Floor of a humanoid robot's torso, through which the upper body stands on its waist joint.
- Datum: the waist joint's centre; x sideways, y backward. The floor's underside lies 52 mm above it.
- Below: two forks at x ±19, each with M5 threads at y ±12 and 4 mm dowels at y ±21. Between them a stop block, with M5 threads at x 0, y -10 and 26.
- Above: an upright web with M4 threads at x ±6, y -24.
- Sides: plates with inner faces at x ±87, and M4 holes at y -36 and 28, 5 mm above the underside.
- Front: a guard bar on the face y -44, with M4 holes at x ±60, also 5 mm up.
- Load: the waist drives' rods and 24 kg of upper body put up to 2.4 kN through the two forks together.
- Dry indoor use; one a year.

The load enters at the forks, near the middle, and leaves mostly at the side plates, so this floor is a beam. I take a flat 6061 plate, 174 x 82 x 10 mm, laser-cut and then drilled, reamed and tapped.

With the web's help left out, each fork's 1.2 kN acts 68 mm from the side plate. The fork's holes leave 63 mm of width there: 1.2 kN x 68 mm / (63 x 10² / 6 mm³) = 78 MPa, well under the alloy's yield of about 275 MPa.

The 10 mm also leaves 3 mm of metal above and below the M4 threads in the edges, which take the side plates and the guard bar. The fork screws pass 5.5 mm holes, while the dowels, in reamed holes, place the forks. Two windows of 34 x 38 mm, outboard of the forks, take out some 67 g.

The model, in FreeCAD:

```python
"""Torso base."""

import FreeCAD as App
import Part
from FreeCAD import Vector

X, Y, Z = Vector(1, 0, 0), Vector(0, 1, 0), Vector(0, 0, 1)
LEFT, RIGHT = 1, -1
SIDES = (LEFT, RIGHT)
PITCH = {3: 0.5, 4: 0.7, 5: 0.8, 6: 1}
CLEARANCE = {3: 3.4, 4: 4.5, 5: 5.5, 6: 6.6}
POST_DOWEL = (4, 12)
DOWEL_LOOSE = 0.03


def row(points, z_dir):
    return [(Vector(*p), z_dir) for p in points]


def raised(places, by):
    return [(p + z_dir * by, z_dir) for p, z_dir in places]


def drill(shape, places, diameter, depth):
    return shape.cut([Part.makeCylinder(diameter / 2, depth, p, z_dir * -1) for p, z_dir in places])


def tap(shape, places, m):
    """Tapped holes below the frames; a blind one has its core drilled two pitches further."""
    depth = 2 * m + 2
    shape = drill(shape, places, m, depth)
    return drill(shape, places, m - PITCH[m], depth + 2 * PITCH[m])


def clear(shape, places, m, grip):
    """Clearance holes through the grip above the frames."""
    return drill(shape, raised(places, grip), CLEARANCE[m], grip)


def ream_loose(shape, places, dowel, depth):
    """Holes above the frames, that slide over dowels."""
    return drill(shape, raised(places, depth), dowel[0] + DOWEL_LOOSE, depth)


def slab(x0, x1, y0, y1, z0, z1):
    return Part.makeBox(x1 - x0, y1 - y0, z1 - z0, Vector(x0, y0, z0))


def window(u0, u1, v0, v1, z0, z1, radius=5.5):
    box = slab(u0, u1, v0, v1, z0, z1)
    return box.makeFillet(radius, [e for e in box.Edges if e.BoundBox.ZLength > 1])


SMALL_MOUNT_FACE = 62
CROSS = (26, 50, 22)
BUSH_FLANGE_T = 1
CHEEK_T = 10
FORK_X = CROSS[0] / 2 + BUSH_FLANGE_T
CRANK_FACE = 42
WEB_T, WEB_Y = 8, CRANK_FACE - SMALL_MOUNT_FACE  # the plate that holds the two drives, and its back face
TORSO_HALF = 87
TORSO_FRONT = -44
TORSO_WAIST_BACK = 38
BASE_Z = 52
BASE_T = 10
WEB_MID = WEB_Y - WEB_T / 2
FORK_SCREWS = {s: row([(s * (FORK_X + CHEEK_T / 2), y, BASE_Z) for y in (-12, 12)], Z) for s in SIDES}
FORK_DOWELS = {s: row([(s * (FORK_X + CHEEK_T / 2), y, BASE_Z) for y in (-21, 21)], Z) for s in SIDES}
PITCH_STOP_SCREWS = row([(0, y, BASE_Z) for y in (-10, 26)], Z)
BASE_SIDE_SCREWS = {s: row([(s * TORSO_HALF, y, BASE_Z + BASE_T / 2) for y in (-36, 28)], X * s) for s in SIDES}
WEB_BASE_SCREWS = row([(x, WEB_MID, BASE_Z + BASE_T) for x in (-6, 6)], Z * -1)
BAR_SCREWS = row([(x, TORSO_FRONT, BASE_Z + BASE_T / 2) for x in (-60, 60)], Y * -1)


def each(screws):
    return [*screws[LEFT], *screws[RIGHT]]


base = slab(-TORSO_HALF, TORSO_HALF, TORSO_FRONT, TORSO_WAIST_BACK, BASE_Z, BASE_Z + BASE_T)
for s in SIDES:
    base = base.cut(window(*sorted((s * 36, s * 70)), -14, 24, BASE_Z, BASE_Z + BASE_T, 8))
base = clear(base, [*each(FORK_SCREWS), *PITCH_STOP_SCREWS], 5, BASE_T)
base = ream_loose(base, each(FORK_DOWELS), POST_DOWEL, BASE_T)
base = clear(base, WEB_BASE_SCREWS, 4, BASE_T)
base = tap(base, [*each(BASE_SIDE_SCREWS), *BAR_SCREWS], 4)

result = base
Part.show(result)
```
